- Purpose: carries the magnets of a drone's outrunner motor and closes their magnetic circuit.
- Heights run up from the motor's mounting face, in mm.
- Aluminium bell above: a spigot of 53.36 js7 from 14.3 to 17.5, then a 56 mm rim that the ring seats against. The fit alone must pass 0.98 N m from 0 °C upward.
- Magnets: 22, each 5.8 wide, in a cage 53.2 across, bonded inside from 6 to 14.3. Assume 0.7 T at their faces.
- The motor's wires leave below; stay above 4.
- It spins at up to 6,000 rpm in open air, with dust and damp.
- Yearly need: 300.

Only a magnetic material will do here, so the ring is turned from mild steel. Half of each magnet's flux returns through the wall: 0.7 T x 2.9 mm / 1.35 mm = 1.5 T, which mild steel carries without saturating. The 1.35 mm wall brings the outside to 56 mm, flush with the bell's rim.

The bore is 53.3 mm JS7, which makes the joint 0.03 to 0.09 mm tight. With the ring at 150 °C and the bell at -20 °C the fit loosens by about 0.13 mm, more than its tightest 0.09 mm, so they go together without force. The fit takes a finishing cut, because it carries all the torque. A 0.3 mm chamfer in the upper bore starts the ring on the spigot.

It runs from 4.5 to 17.5 mm, past both ends of the magnets. One bore serves magnets and spigot, with no step to machine. The outer lower edge is broken by 0.3 mm. Paint keeps rust off the outside.

The model, in build123d:

```python
"""Flux ring."""

from build123d import *

LEAD_IN = 0.3
MOTOR_D, RING_BORE, RING_Z, RING_TOP = 56, 53.3, 4.5, 17.5


def half_section(*corners):
    """The section of a round piece, from (diameter, height) corners."""
    with BuildSketch(Plane.XZ) as section:
        with BuildLine():
            Polyline([(d / 2, z) for d, z in corners], close=True)
        make_face()
    return section.sketch


c = LEAD_IN
with BuildPart() as ring:
    revolve(half_section((RING_BORE, RING_Z), (MOTOR_D - 2 * c, RING_Z), (MOTOR_D, RING_Z + c), (MOTOR_D, RING_TOP), (RING_BORE + 2 * c, RING_TOP), (RING_BORE, RING_TOP - c)))

result = ring.part
```
